The part wanted here is the perforated disc that a hand grinder's knife cuts against, for coarse mince. All positions are from its centre.

It must be a standard size 10: 69.5 mm across, 10 mm centre hole, in which a 9.85 mm pilot turns. It sits in a 70.2 mm seat, 6 mm deep, and must never reach the seat's floor; its outer face stands 2 mm proud. A key in the seat, 4 mm wide with a rounded tip 32 mm from the centre, has to stop it from turning.

Four knife edges sweep the inner face out to 31 mm radius. A ring with a 63 mm opening presses on the outer face with 500 N, and meat pushes with up to 1,000 N. Users wash it and regrind it. 20,000 a year.

A cutting face that is washed and reground calls for hardened stainless 420. The disc is blanked from strip, drilled and notched, hardened, then ground on both faces and in the bore.

At 6 mm thick and 2 mm proud, it stays 2 mm off the seat's floor. Coarse mince suggests 8 mm holes: eight on a 16 mm radius and sixteen on 26 mm. The outermost edge is at 30 mm, inside both the knife's sweep and the ring's opening. The holes open 32% of the disc, and the thinnest web is 2.1 mm. Under 1,000 N a solid disc would see about 11 MPa; with the webs taking a fifth of the width that is still only about 50 MPa.

The notch is 5 mm wide and reaches in to 31.5 mm, so the key has 0.5 mm free at its sides and tip. It sits midway between two outer holes.

The part in FreeCAD (millimetres):

```python
"""Plate."""

import math

import FreeCAD as App
import Part
from FreeCAD import Vector

PLATE_D, PLATE_BORE = 69.5, 10
PLATE_T = 6
HOLE_D, HOLE_RINGS = 8, ((16, 8), (26, 16))  # radius and count
KEY_R = 34
NOTCH_W = 5

plate = Part.makeCylinder(PLATE_D / 2, PLATE_T)
cutters = [Part.makeCylinder(PLATE_BORE / 2, PLATE_T)]

for radius, count in HOLE_RINGS:
    for i in range(count):
        angle = math.radians(180 / count + i * 360 / count)
        center = Vector(radius * math.cos(angle), radius * math.sin(angle), 0)
        cutters.append(Part.makeCylinder(HOLE_D / 2, PLATE_T, center))

notch_end = Part.Arc(
    Vector(-KEY_R, -NOTCH_W / 2, 0),
    Vector(-KEY_R + NOTCH_W / 2, 0, 0),
    Vector(-KEY_R, NOTCH_W / 2, 0),
).toShape()
notch_sides = Part.makePolygon([
    Vector(-KEY_R, NOTCH_W / 2, 0),
    Vector(-KEY_R - NOTCH_W, NOTCH_W / 2, 0),
    Vector(-KEY_R - NOTCH_W, -NOTCH_W / 2, 0),
    Vector(-KEY_R, -NOTCH_W / 2, 0),
])
notch = Part.Face(Part.Wire([notch_end] + notch_sides.Edges)).extrude(Vector(0, 0, PLATE_T))
cutters.append(notch)

result = plate.cut(cutters)
Part.show(result)
```
